- Carries a steel roller that a spring presses onto a cam, to give a switch its two resting positions.
- Datum: roller axis, outward positive. With the switch on, it is 13.2 mm from the shaft's axis; it travels 3 mm inward and 2.5 mm outward.
- Roller 6 mm across and 8 mm long, with 2.5 mm trunnions, 11.65 mm over their ends. The cam's flanks come up on both sides and may touch only the roller.
- Spring: 9.2 mm outside, 18.5 mm long with the switch on, its far end 36.5 mm from the shaft's axis. Up to 118 N.
- Moulded channel beside live poles: 10.15 mm wide narrowing to 9.9 mm, 12.25 mm deep, covered by a steel plate.
- Greased, 20,000 cycles. 100,000 a year.

It slides in a moulded channel beside live poles, so glass-filled flame-retardant polyamide suits, injection moulded along its travel.

The body is 9.7 x 11.95 mm, which leaves 0.1 to 0.2 mm a side across the channel and 0.3 mm in its depth. Two cheeks, 1.8 mm thick, bear the trunnions in slots open toward the cam. The roller simply drops in, and the cam keeps it there. Each trunnion presses with 59 N on about 2.5 x 1.7 mm, or 14 MPa.

The nose is cut back at 45 degrees on both sides, 2.7 mm from the roller's axis, so the roller stands 0.3 mm proud.

The spring seats 4.8 mm behind the axis, on a 1.5 mm floor. Two legs flank it and run back to 19 mm. They guide the spring and lengthen the plunger to 20 mm against tipping. At full travel they stop 1.8 mm short of the channel's end.

CAD program (CadQuery, mm):

```python
"""Plunger. z runs outward from the roller's axis. Two cheeks bear its trunnions, two legs flank the spring and guide it."""

from math import cos, radians
import cadquery as cq

PITCH = 37.5
DRAFT = 0.6
PLAY = 0.15  # a side, at seats
RUN = 0.3  # at running fits
BODY_L = 140
BODY_H = 36
WEB = 3  # wall between two poles
END_WEB = 1.5 * PITCH
END_SIDE = BODY_L / 2 - END_WEB
CAM_L = END_SIDE - WEB / 2
ROLLER_D, ROLLER_L, TRUNNION_D = 6, 8, 2.5
PLUNGER_W, PLUNGER_H, PLUNGER_NOSE, PLUNGER_SEAT, PLUNGER_END = 9.7, CAM_L - RUN, 1.2, 4.8, 19
SPRING_D = 9.2

reach = (ROLLER_D / 2 - RUN) / cos(radians(45))
leg_t = (PLUNGER_H - SPRING_D - RUN) / 2
leg_y = (PLUNGER_H - leg_t) / 2

head = (
    cq.Workplane(cq.Plane((0, 0, PLUNGER_SEAT), (1, 0, 0), (0, 0, -1)))
    .rect(PLUNGER_W, PLUNGER_H)
    .extrude(PLUNGER_SEAT + PLUNGER_NOSE, taper=DRAFT)
)
legs = (
    cq.Workplane("XY", origin=(0, 0, PLUNGER_SEAT))
    .pushPoints([(0, -leg_y), (0, leg_y)])
    .rect(PLUNGER_W, leg_t)
    .extrude(PLUNGER_END - PLUNGER_SEAT, taper=DRAFT)
)
gap = (
    cq.Workplane("XY", origin=(0, 0, -PLUNGER_NOSE))
    .rect(BODY_H, ROLLER_L + RUN)
    .extrude(PLUNGER_NOSE + ROLLER_D / 2 + RUN, taper=DRAFT)
)
wedge = (
    cq.Workplane("XZ")
    .polyline([(0, -reach), (BODY_H, BODY_H - reach), (-BODY_H, BODY_H - reach)])
    .close()
    .extrude(PLUNGER_H, both=True)
)
slot = (
    cq.Workplane("XZ")
    .center(0, -PLUNGER_NOSE - PLAY / 2)
    .slot2D(2 * PLUNGER_NOSE + TRUNNION_D + PLAY, TRUNNION_D + PLAY, 90)
    .extrude(PLUNGER_H, both=True)
)

result = head.union(legs).cut(gap).intersect(wedge).cut(slot)
```
